- Main body of a plasma torch. It holds the insulation, joins casing to cap, carries return current, and hangs the torch on a vertical slide.
- Datum: its lower end, where the casing's 34 mm shoulder seats. The cap's shoulder seats at 170 mm.
- Casing and cap each enter with a 25 mm seal groove 3 mm long, then an M28 x 1.5 male thread ending 12 mm in. Each groove carries an O-ring of 2 mm cord.
- An insulating sleeve, 24.7 mm in diameter, fills the inside from 14 to 157 mm.
- A split clamp with a 32 mm bore grips from 138 to 168 mm. The nozzle's height must repeat whenever the torch is refitted.
- Air at up to 2 bar inside; the whole torch weighs under 3 kg.
- 60 pieces a year.

Height has to repeat without measuring, so the barrel steps from 34 to 32 mm at 138 mm. The shoulder meets the clamp's underside, and the torch goes back to the same place each time. The neck is 32 mm long, which leaves 2 mm between clamp and cap.

Both ends are cut alike: a 28.2 mm seal seat 3 mm deep with a chamfer, then the thread to 15 mm. The seat leaves 1.6 mm for the 2 mm cord, a squeeze of 20 %. The chamfer keeps the edge from cutting the ring on the way in. Behind the chamfer, the thinnest wall is at the upper seat, 1.9 mm, where 2 bar makes under 2 MPa.

It starts as 303 stainless tube with a 25 mm bore, so there is no deep drilling, and half is turned from each end. The sleeve has 0.3 mm of play in that bore. Flats 30 mm across, low on the body, hold the barrel while casing or cap is tightened.

The part in FreeCAD (millimetres):

```python
"""Torch barrel."""

import FreeCAD as App
import Part
from FreeCAD import Vector

LEAD_IN = 0.5
BARREL_D = 34
BARREL_L = 170
BARREL_BORE = 25
BARREL_THREAD = (28, 1.5, 12)
SEAL_GROOVE = 3
SEAL_SEAT = 28.2
BARREL_NECK_D, BARREL_NECK_L = 32, 32  # its shoulder meets the clamp, and sets the nozzle's height
FLATS = {"Nozzle": (17, 64, 76), "Arc casing": (17, 20, 32), "Torch barrel": (30, 20, 36), "Torch cap": (30, 22, 34), "Electrode": (7, -8, 1)}
FLAT_RUN_OUT = 4
BOTH = (-1, 1)


def turned(profile):
    """Revolves (diameter, z) corners about z."""
    points = [Vector(d / 2, 0, z) for d, z in profile]
    section = Part.Face(Part.makePolygon(points + points[:1]))
    return section.revolve(Vector(0, 0, 0), Vector(0, 0, 1), 360)


def spanner_flats(piece):
    across, start, end = FLATS[piece]
    r = FLAT_RUN_OUT
    cuts = []
    for s in BOTH:
        x = s * (across / 2 + r)
        a, b = Vector(x - r, -across, start), Vector(x + r, -across, start)
        c, d = Vector(x + r, -across, end), Vector(x - r, -across, end)
        slot = Part.Wire([
            Part.Arc(a, Vector(x, -across, start - r), b).toShape(),
            Part.LineSegment(b, c).toShape(),
            Part.Arc(c, Vector(x, -across, end + r), d).toShape(),
            Part.LineSegment(d, a).toShape(),
        ])
        cuts.append(Part.Face(slot).extrude(Vector(0, 2 * across, 0)))
    return cuts


(d, pitch, length), shoulder = BARREL_THREAD, BARREL_L - BARREL_NECK_L
mouth = [(SEAL_SEAT + 2 * LEAD_IN, 0), (SEAL_SEAT, LEAD_IN), (SEAL_SEAT, SEAL_GROOVE), (d, SEAL_GROOVE), (d, length + 3), (BARREL_BORE, length + 3)]
barrel = turned([(BARREL_D, 0), (BARREL_D, shoulder), (BARREL_NECK_D, shoulder), (BARREL_NECK_D, BARREL_L), *[(d, BARREL_L - z) for d, z in mouth], *reversed(mouth)])
for flat in spanner_flats("Torch barrel"):
    barrel = barrel.cut(flat)

result = barrel
Part.show(result)
```
